Inside an incubator a sheet-metal air duct hangs on the back wall. Staff take it off by hand, without tools, to autoclave it. Two supports hold it, 4,000 a year in all. Design the support.

- It stands square on the chamber's 1 mm stainless back wall, at a 6.0 mm hole, and stays there for good.
- The duct's front sheet lies 40 to 41 mm from the wall. It has a 12 mm round hole for each support.
- The duct must hang without sliding forward, and come free when lifted about 3 mm.
- With the covers that hook into it, the duct puts about 12 N on each support.
- Another cover lies 54 mm from the wall, in front of the support.
- The air is at 37 °C and over 90% humidity. Peroxide vapour and 70% ethanol are used for cleaning.

A hanging duct needs a seat that holds it back and a head that its hole can pass. I turn both on one pin from 8 mm stainless 304 bar, the same metal as the wall, so it can be welded in and won't rust.

The neck is 5 mm in diameter and 2 mm wide, from 39.5 to 41.5 mm off the wall. That leaves 0.5 mm on each side of the duct's sheet. When the duct hangs, the top of its hole sits on the neck, and the 8 mm head overlaps the sheet by 1.5 mm. Lifted 3 mm, the 12 mm hole clears the head all round. A 1 mm chamfer on the head guides the hole on again.

At the wall a spigot of 5.9 x 1 mm fills the hole and is welded from behind, and the shoulder sets the pin square. The spigot is the most stressed section: 12 N x 40.5 mm / 20 mm³ = 24 MPa, which is low for this steel.

CAD program (OpenSCAD, mm):

```openscad
// Duct pin.

$fn = 96;

SHEET = 1;
PIN_D = 8;
PIN_NECK = 5;
PIN_L = 46;
PIN_HEAD = 4.5;
PIN_GROOVE = 2;
PIN_CHAMFER = 1;
PIN_SPIGOT = 5.9;

r = PIN_D / 2;
neck = PIN_NECK / 2;
spigot = PIN_SPIGOT / 2;
z = PIN_L - PIN_HEAD;

rotate_extrude()
    polygon([
        [0, -SHEET],
        [spigot, -SHEET],
        [spigot, 0],
        [r, 0],
        [r, z - PIN_GROOVE],
        [neck, z - PIN_GROOVE],
        [neck, z],
        [r, z],
        [r, PIN_L - PIN_CHAMFER],
        [r - PIN_CHAMFER, PIN_L],
        [0, PIN_L]
    ]);
```
